Background: a slit hub must grip a plain 11 mm motor shaft without a key. This part squeezes the hub's four fingers.
- Fingers: 14.97 mm outside, standing 10 mm out of a 21 mm collar through which the slits run on. One slit points up.
- The fingers have a 5 mm recess at the top, halfway along, where a tangential screw may pass.
- A hex key comes in from the right, seen from the fingers' free ends, through a 6 mm hole, halfway along the fingers and 9.2 mm above the axis.
- Torque to carry: 6.5 N m peak, with oily surfaces.
- Speed up to 4,000 rpm; residual unbalance under 2 g mm.
- Room across: 35 mm next to the collar, 50 mm behind it.
- 2,000 a year, opened and closed at service.

One M4 screw has to supply all the grip, so the ring is 42CrMo4, strong enough for a class 12.9 screw's thread. It is turned to 32 mm outside, 15 mm bore and 10 mm width, then slit 1.5 mm wide at the top.

The screw lies 9.2 mm from the axis, in line with the key hole. There its clearance hole cuts slightly into the bore, so the screw sits in the hub's recess and also keeps the ring from sliding off. Its head sits in a 7.5 mm counterbore.

Over the first 2 mm the bore opens to 16 mm. The ring therefore presses on the fingers' free ends and not on their stiff root.

Slit and counterbore make one side light. Three 3.7 mm through holes at 11.8 mm radius, on the opposite side, restore the balance.

CAD program (build123d, mm):

```python
"""Clamp ring. z = 0 lies against the hub's collar, y points up, and the key comes in from +x."""

import math
from build123d import *

CLEAR = {3: 3.4, 4: 4.5, 5: 5.5, 6: 6.6}
CLAMP_D, CLAMP_BORE, CLAMP_W, CLAMP_SLIT, CLAMP_OFFSET, CLAMP_SEAT = 32, 15, 10, 1.5, 9.2, 6.5
BALANCE_HOLE, BALANCE_R, BALANCE_ANGLE, BALANCE_STEP = 3.7, 11.8, 250, 30  # they lie opposite the slit and the screw's counterbore
CLAMP_RELIEF = 2  # the ring's bore opens toward the fingers' root, so that it presses on their free ends
UP = (Align.CENTER, Align.CENTER, Align.MIN)


def polar(radius, angle):
    return radius * math.cos(math.radians(angle)), radius * math.sin(math.radians(angle))


def on_rear(points, z):
    """Places on a face that looks toward +z."""
    return [Pos(x, y, z) for x, y in points]


def radial(angle, radius, z, aside=0):
    """A place whose z axis points outward at that angle."""
    return Rot(0, 0, angle) * Pos(radius, aside, z) * Rot(0, 90, 0)


def half_section(outside, inside=None):
    inside = inside or [(0, outside[0][1]), (0, outside[-1][1])]
    with BuildSketch(Plane.XZ) as section:
        with BuildLine():
            Polyline(*[(d / 2, z) for d, z in outside + inside[::-1]], close=True)
        make_face()
    return section.sketch


BALANCE_HOLES = [polar(BALANCE_R, BALANCE_ANGLE + k * BALANCE_STEP) for k in (-1, 0, 1)]
CLAMP_OUTSIDE = [(CLAMP_D - 1, 0), (CLAMP_D, 0.5), (CLAMP_D, CLAMP_W - 0.5), (CLAMP_D - 1, CLAMP_W)]
CLAMP_INSIDE = [(CLAMP_BORE + 1, 0), (CLAMP_BORE, CLAMP_RELIEF), (CLAMP_BORE, CLAMP_W - 0.5), (CLAMP_BORE + 1, CLAMP_W)]
CLAMP_SCREW = radial(0, CLAMP_SEAT, CLAMP_W / 2, CLAMP_OFFSET)
CLAMP_HEAD_D = 7.5

with BuildPart() as ring:
    revolve(half_section(CLAMP_OUTSIDE, CLAMP_INSIDE), Axis.Z)
    with Locations(CLAMP_SCREW):
        Cylinder(CLAMP_HEAD_D / 2, CLAMP_D, align=UP, mode=Mode.SUBTRACT)
        Hole(CLEAR[4] / 2, CLAMP_SEAT)
        Hole(4 / 2, CLAMP_D)  # M4
    Box(CLAMP_SLIT, CLAMP_D, CLAMP_W, align=(Align.CENTER, Align.MIN, Align.MIN), mode=Mode.SUBTRACT)
    with Locations(on_rear(BALANCE_HOLES, CLAMP_W)):
        Hole(BALANCE_HOLE / 2)

result = ring.part
```
